Two switches stand one behind the other and feed the same load. In each pole a copper link joins their upper terminals. Heights are from the switches' common axis.

- The terminals are flat pads 50 mm wide that face each other 121 mm apart. Each has an M12 bolt at 128 mm, with washers 29 mm across and its nut or head between the pads.
- The switch housings end at 100 mm; other bars cross above at 200 mm, except on the neutral.
- Poles are 80 mm apart, and 25 mm of air must remain between neighbours.
- Current: 1000 A continuously at worst, and a peak of 52.5 kA in a fault, with the same in the next pole.
- On the neutral, an M4 screw for a voltage lead must be reachable from above.
- 2000 a year.

1000 A sets the section. I use 50 × 8 mm copper, 400 mm² and 2.5 A/mm²; at the bolt holes 292 mm² remain, 3.4 A/mm². The width equals that of the pads and leaves 30 mm to the next pole.

The link is an upturned U that stands between the pads, 121 mm over its legs. It starts at 104 mm, just above the housings, and its top is at 169 mm, well below the crossing bars. The bends begin at 151 mm, so the washers, which end at 142.5 mm, lie on flat metal. The inside radius of 10 mm is more than the thickness, which soft copper takes without cracking.

In a fault the neighbour pushes with 2 × 10⁻⁷ × 52,500² / 0.08 = 6.9 kN per metre, 0.8 kN on the link's top. It acts edgewise, where the bar is 50 mm deep, and hardly stresses it.

The blank with its 13.5 mm holes is cut from plate and bent twice. The M4 thread is in the top.

The model, in CadQuery:

```python
"""Bridge."""

import cadquery as cq

DECK_D = 116
DECK_GAP = 20
SWITCH_D = 2 * DECK_D + DECK_GAP
DECK_YS = (SWITCH_D - DECK_D / 2, DECK_D / 2)  # I at the rear, II in front
BAR_W = 50
TERMINAL_T = 15
BOLT_Z = 128
BAR_HOLE = 13.5
BRIDGE_T, BRIDGE_BEND, BAR_START = 8, 10, 104
BRIDGE_TOP = 169
BRIDGE_TAP_Y = 95
TERMINAL_FRONTS = [y - TERMINAL_T / 2 for y in DECK_YS]
TERMINAL_BACKS = [y + TERMINAL_T / 2 for y in DECK_YS]


def block(front, back, top, r):
    """A block across the bar's width, from BAR_START up to top, with its upper front and back edges rounded."""
    return (
        cq.Workplane("XY", origin=(0, front, BAR_START))
        .box(BAR_W, back - front, top - BAR_START, centered=(True, False, False))
        .edges("|X and >Z")
        .fillet(r)
    )


def arch(front, back, top, t, r):
    """A bar that rises from a terminal, runs back and comes down to the other; r is the inside radius."""
    return block(front, back, top, r + t).cut(block(front + t, back - t, top - t, r))


result = (
    arch(TERMINAL_BACKS[1], TERMINAL_FRONTS[0], BRIDGE_TOP, BRIDGE_T, BRIDGE_BEND)
    .faces("<Y")
    .workplane(origin=(0, 0, BOLT_Z))
    .hole(BAR_HOLE)
    .faces(">Z")
    .workplane(origin=(0, BRIDGE_TAP_Y, 0))
    .hole(4, BRIDGE_T)
)
```
